A robot's front cover is a 3 mm ABS shell that needs two hidden fixing points under the chassis plate. The datum is the shell's inner face and the plate's underside: a 4.2 × 19 mm tapping screw comes down through the 6.35 mm plate, 19 mm behind the face. The shell is upright up to 5 mm below the plate, then leans inward by 11.5°, and a sensor slot begins 15 mm below the plate and must stay clear. Someone who tugs at the cover may pull each point forward with 50 N. It is a damp place, and 600 are needed a year.

The block must bond to an ABS shell, so it is ABS too, and one solvent or glue suits both. At 600 a year I print it, which needs no mould.

It is 40 mm wide, 28 mm deep and 14 mm high, which leaves 1 mm above the sensor slot. The upper front edge is cut back 1.6 mm over the top 6 mm, to clear the shell's lean. The upright part below is 8 mm high, so the glue has 40 × 8 = 320 mm², and a 50 N tug puts 0.16 MPa on it.

A 3.4 mm hole runs right through for the screw, of which 12.6 mm bite into the block. It is printed on its side. The layers then lie in the plane of the profile, so neither the screw's pull nor the tug on the cover peels them apart, and the shape prints without supports.

The model, in CadQuery:

```python
"""Nose block. Bonded inside the nose and screwed to the chassis plate."""

import cadquery as cq

BASE_CREASE = 200
SLOT_Z = 176
SLOT_H = 28
NOSE_BLOCK = (150, 19)  # x, and its screw's distance from the nose
CHASSIS_Z = 205

low = SLOT_Z + SLOT_H / 2 + 1 - CHASSIS_Z
boss = (
    cq.Workplane("YZ")
    .workplane(offset=-20)
    .polyline([(0, low), (28, low), (28, 0), (1.6, 0), (0, BASE_CREASE - 1 - CHASSIS_Z)])
    .close()
    .extrude(40)
    .copyWorkplane(cq.Workplane("XY"))
    .pushPoints([(0, NOSE_BLOCK[1])])
    .hole(2 * 1.7, 20)
)

result = boss
```
